The side skin of a delivery robot has a wheel opening: a half circle of 88 mm radius about the axle, with straight sides running 25 mm further down to the skin's lower edge. Its thin cut edge needs stiffening and a tidy, deeper look, on the inside of the skin only. The tyre is 170 mm across, its outer face lies 13 mm inside the skin's inner face, and it can rise 13 mm on its suspension. Wet floors throw up spray; 400 pieces a year.

When the tyre rises, its top reaches 98 mm above the axle's normal height, well past the 88 mm arch. The lip therefore can't reach over the tyre, and its depth is set by the 13 mm beside it. I make it 8 mm deep, which leaves 5 mm to the tyre's face at any height.

It is a strip of 2 mm 5052-H32, about 330 mm long, cut by laser and rolled to the arch, with a straight 25 mm leg at each end. Its inner radius is 88 mm, flush with the opening, so skin and strip form one deep edge. Welded to the inside of the skin it acts as an angle section and keeps the cut edge from flexing. 5052 rolls and welds well and resists the damp.

CAD program (CadQuery, mm):

```python
"""Arch lip.

The origin lies on the axle's line, in the skin's inner face; y runs up and z out of the robot.
"""

import cadquery as cq

SKIN = 2
FLOOR_Z = 60
ARCH_R, ARCH_LIP = 88, 8
AXLE_Z = 85
radius = ARCH_R
width = -ARCH_LIP

leg = FLOOR_Z - AXLE_Z
outer = radius + SKIN
strip = (
    cq.Workplane("XY")
    .moveTo(-radius, leg)
    .lineTo(-radius, 0)
    .threePointArc((0, radius), (radius, 0))
    .lineTo(radius, leg)
    .lineTo(outer, leg)
    .lineTo(outer, 0)
    .threePointArc((0, outer), (-outer, 0))
    .lineTo(-outer, leg)
    .close()
    .extrude(width)
)

result = strip
```
